Twelve polypropylene sample wells, each holding 7 ml, stand in one heated bar. An 80 W foil must bring them from 20 to 100 °C within 15 minutes; the bar may reach 120 °C. Sizes are from the bar's centre and underside.

- Wells: 15 mm pitch along the bar, floors 1.7 mm up, 34.2 mm across the bar by 9.8 along it, with 1.8 mm edge radii. Walls flare 0.6° a side. They are lowered in by hand, up to 0.8 mm off centre, and must lift out when hot.
- Frame underneath: 2 mm thick, on a 1.5 mm tray, with a 37 x 174 mm window. Both have holes on the centreline, 91.5 mm either way.
- Foil: 36 x 172 mm, bonded underneath. Through its middle a 2 mm probe reaches 8 mm up.
- Room: 21.7 mm to one side of the centreline, 23 to the other, 26 up.

1,200 a year.

Heat has to pass from one flat foil into twelve plastic wells, so the bar must conduct well and fit closely. I mill it from 6061 aluminium, 40 x 191 x 18 mm.

Each pocket repeats the well's 0.6° flare and is 16.3 mm deep, leaving 1.7 mm over the foil. The gap is 0.07 mm a side across the well's width and 0.17 mm along its length. Over 80 K polypropylene outgrows aluminium by about 0.04 and 0.13 mm a side, so the wells still lift out. The floor's edge radius is 1.5 mm, under the well's 1.8, so the well stands on its floor. A 0.8 mm chamfer catches wells that arrive off centre.

With 190 g of metal, 84 g of liquid and 28 g of polypropylene, some 575 J/K, heating takes 575 x 80 / 80 = 575 s before losses.

The probe's bore fits between the two middle pockets. M3 threads near the ends take screws from below.

The part in FreeCAD (millimetres):

```python
"""Lysis bar."""

import math

import FreeCAD as App
import Part
from FreeCAD import Vector

TRAY_TOP = 105
ROWS = 12
PITCH = 15
LYSIS_DEEP = 37.3
STRIP_DRAFT = 0.6
STRIP_TOP = 146
PAD_T = 2
BAR_L = 191
LYSIS_BAR = (40, 18)
BAR_Z = TRAY_TOP + PAD_T
LYSIS_POCKET, POCKET_R, LEAD_IN = (34.9, 10.3, 3.4), 1.5, 0.8  # the well's own shape, with room for it to grow when hot
POCKET_DEEP = BAR_Z + LYSIS_BAR[1] - STRIP_TOP + LYSIS_DEEP
BAR_SCREW_Y = BAR_L / 2 - 4
PROBE_D = 2
PROBE_IN = 8
THREAD_PITCH = {3: 0.5, 4: 0.7, 5: 0.8, 6: 1}
SIDES = (-1, 1)


def blind_thread(bar, place, d, depth):
    """A threaded hole going up from place."""
    bar = bar.cut(Part.makeCylinder(d / 2, depth, place))
    return bar.cut(Part.makeCylinder((d - THREAD_PITCH[d]) / 2, depth + 3 * THREAD_PITCH[d], place))


def heater_bar(wide, high):
    bar = Part.makeBox(wide, BAR_L, high, Vector(-wide / 2, -BAR_L / 2, 0))
    for s in SIDES:
        bar = blind_thread(bar, Vector(0, s * BAR_SCREW_Y, 0), 3, 8)
    return bar.cut(Part.makeCylinder((PROBE_D + 0.1) / 2, PROBE_IN + 0.5))  # for the sensor, between the two middle wells


def rounded_rectangle(wide, long, r, z):
    """A wire around the z axis, at height z."""
    x, y = wide / 2 - r, long / 2 - r
    corners = [(x, y, 0), (-x, y, 90), (-x, -y, 180), (x, -y, 270)]
    arcs = [Part.makeCircle(r, Vector(cx, cy, z), Vector(0, 0, 1), a, a + 90) for cx, cy, a in corners]
    edges = []
    for i, arc in enumerate(arcs):
        following = arcs[(i + 1) % 4]
        edges += [arc, Part.makeLine(arc.Vertexes[-1].Point, following.Vertexes[0].Point)]
    return Part.Wire(edges)


def sink(pocket, bar, high):
    """A pocket for each row, with a chamfered mouth."""
    for row in range(ROWS):
        bar = bar.cut(pocket.translated(Vector(0, (row - (ROWS - 1) / 2) * PITCH, high)))
    # the edges of the top face, without its long outer ones
    mouths = [e for e in bar.Edges if e.CenterOfMass.z > high - 1e-4 and e.Length < LYSIS_POCKET[0]]
    return bar.makeChamfer(LEAD_IN, mouths)


bar = heater_bar(*LYSIS_BAR)

wide, long, corner_r = LYSIS_POCKET
inset = POCKET_DEEP * math.tan(math.radians(STRIP_DRAFT))
mouth = rounded_rectangle(wide, long, corner_r, 0)
floor = rounded_rectangle(wide - 2 * inset, long - 2 * inset, corner_r - inset, -POCKET_DEEP)
pocket = Part.makeLoft([mouth, floor], True, True)
pocket = pocket.makeFillet(POCKET_R, [e for e in pocket.Edges if e.CenterOfMass.z < -POCKET_DEEP + 1e-4])

result = sink(pocket, bar, LYSIS_BAR[1])
Part.show(result)
```
